In a flooded lead-acid cell the pack of plates is straight, but the jar's walls lean outward. This part fills the gap at one end of the pack. Measure x from the last plate's face towards the wall, and z up from the ridges on which the part stands.

- The wall is at x = 1.8 mm at the bottom and 4.7 mm at z = 333. Leave about 0.5 mm of play, as the pack is lowered in with the part on it.
- The jar is 190 mm wide inside at z = 0, with upright corners of 4 mm radius.
- The plate is 180 mm wide, from z = 5 to 307, and its pasted face is soft.
- A loose perforated cover lies on the pack from z = 323 to 333 and must not slide out past x = 0.
- A lead strap passes overhead at z = 334.
- The part must not float up in acid of 1.24 kg/L.
- Tipped on its end wall, the cell loads the part with up to 28 kg.
- 40,000 a year, for -20 to +50 °C.

The gap is a wedge, so the spacer is a flat sheet with wedge-shaped ribs. The 1.2 mm sheet lies against the plate and spreads the load over the soft paste, which bare ribs would dent. Five ribs, 40 mm apart, follow the wall: they reach 1.3 mm from the plate's face near the foot and 3.9 mm at z = 302, with 0.5 mm of play throughout. With the cell on its end they carry 280 / (5 x 0.9 x 297) = 0.2 MPa.

Polypropylene withstands the acid but is lighter than it, so the spacer would float. It is therefore 332 mm high and stops under the strap after 2 mm. At this height it also stands 9 mm up the cover's end and keeps the cover in.

The 2 mm are for a warm cell. From 20 to 50 °C the sheet grows by 332 x 30 x 0.00015 = 1.5 mm, and the lead plates that carry the strap by only 334 x 30 x 0.000029 = 0.3 mm, so 0.8 mm is left at 50 °C. A sheet of 333.2 mm, with only 0.8 mm at 20 °C, would jam under the strap by 0.4 mm.

The sheet is 185.5 mm wide. That covers the plate and stays about 0.2 mm clear of the jar's rounded corners at the bottom, where room is tightest.

Injection moulding forms sheet and tapering ribs in one shot.

The part in build123d (millimetres):

```python
"""Side spacer. Wedge ribs follow the jar's draft; its top shuts the guard in and stops under the negative strap, so that it cannot float."""

from math import radians, tan
from build123d import *

DRAFT = 1
PLAY = 0.5
CASE_L = 166
CASE_H = 471
LID_H = 20
SEAM_Z = CASE_H - LID_H
JAR_WALL = 4
JAR_INSET = 0.25
JAR_DRAFT = 0.5
REST_Z = 31
POSITIVES = 7
PLATE_H = 302
SEP_H = 323
TUBE_D, NEG_T, SEP_T = 9, 4.5, 3.4
PLATE_PITCH = TUBE_D + NEG_T + 2 * SEP_T
PACK_L = POSITIVES * PLATE_PITCH + NEG_T
FRAME = 5
SPACER_W, SPACER_T, SPACER_RIBS, SPACER_RIB_PITCH, SPACER_RIB_T = 185.5, 1.2, 5, 40, 0.9
STRAP_PLAY = 2  # in a warm cell the sheet outgrows the lead plates by 1.2
STRAP_Z = 365
ON_EDGE = (Align.CENTER, Align.MIN)


def lean(height, angle=DRAFT):
    return height * tan(radians(angle))


def row(count, pitch):
    return [(i - (count - 1) / 2) * pitch for i in range(count)]


HEADROOM = STRAP_Z - REST_Z - SEP_H - STRAP_PLAY


def jar_inset(z):
    """How far the jar's outside stands inside the case's outline at a height."""
    return JAR_INSET + lean(SEAM_Z - z, JAR_DRAFT)


def room(z):
    return (CASE_L - PACK_L) / 2 - jar_inset(REST_Z + z) - JAR_WALL - PLAY

with BuildPart() as spacer:
    with BuildSketch(Plane.YZ):
        Rectangle(SPACER_W, SEP_H + HEADROOM, align=ON_EDGE)
    extrude(amount=SPACER_T)
    for y in row(SPACER_RIBS, SPACER_RIB_PITCH):
        with BuildSketch(Plane.XZ.offset(y)):
            Polygon((0, FRAME), (room(FRAME), FRAME), (room(PLATE_H), PLATE_H), (0, PLATE_H), align=None)
        extrude(amount=SPACER_RIB_T / 2, both=True)

result = spacer.part
```
